Grain leaves a drone's spreading disc at up to 27 m/s, and some of it flies upward; this part keeps it off the airframe above. It bolts under a flat plate with four M4 screws on a 217 mm circle, and the plate's drain holes, which must stay open, reach 92 mm from the axis, with small fixings out to 97 mm. Measured down from the plate's underside, the disc's vanes have their tops at 18 mm and end at a radius of 118.5 mm, and its upper face lies at 32 mm at the 120 mm rim and rises outward at 3°; impacts add up to less than 20 N, fertilizer and water are always present, and 2,000 are needed a year.

The part is a round shield under light load, so I spin it from 1.2 mm sheet. A spinning former costs far less than a press tool of this size. 5052 aluminium forms well and resists fertilizer, and it is anodised afterwards.

A flat ring starts at 100 mm radius, outside the drain holes and fixings, and carries four 4.5 mm holes. From about 116 mm it slopes down by 23 mm to a radius of 185 mm.

That slope catches grain thrown from the vanes' tops and turns it down. Grain that leaves along the disc's face rises at most 65 x tan 3° = 3.4 mm by the edge. That line still passes about 4 mm below it, so only the largest grains can brush the edge. The bend has a 10 mm radius, which the roller can follow without thinning the sheet much.

The model, in CadQuery:

```python
"""Brim. Spun shield over the disc, drawn upside down: z = 0 is the face that meets the plate's underside, and z points down in use."""

import math
import cadquery as cq

FLANGE_SCREW_R = 108.5
BRIM_R, BRIM_DROP, BRIM_T, BRIM_BEND = (100, 116, 185), 23, 1.2, 10


def brim_profile():
    (r0, r1, r2), t = BRIM_R, BRIM_T
    a = math.atan2(BRIM_DROP, r2 - r1)
    outer_bend = (r1 + t * math.tan(a / 2), 0)
    inner_bend = (r1, t)
    points = [
        (r0, 0),
        outer_bend,
        (r2 + t * math.sin(a), t + BRIM_DROP - t * math.cos(a)),
        (r2, t + BRIM_DROP),
        inner_bend,
        (r0, t),
        (r0, 0),
    ]
    return (
        cq.Sketch()
        .polygon(points)
        .vertices(cq.selectors.NearestToPointSelector((*outer_bend, 0)))
        .fillet(BRIM_BEND + t)
        .reset()
        .vertices(cq.selectors.NearestToPointSelector((*inner_bend, 0)))
        .fillet(BRIM_BEND)
        .reset()
    )


brim = cq.Workplane("XZ").placeSketch(brim_profile()).revolve(360, (0, 0, 0), (0, 1, 0))

screw_holes = (
    cq.Workplane("XY")
    .polarArray(FLANGE_SCREW_R, 45, 360, 4)
    .circle(4.5 / 2)
    .extrude(BRIM_T)
)

result = brim.cut(screw_holes)
```
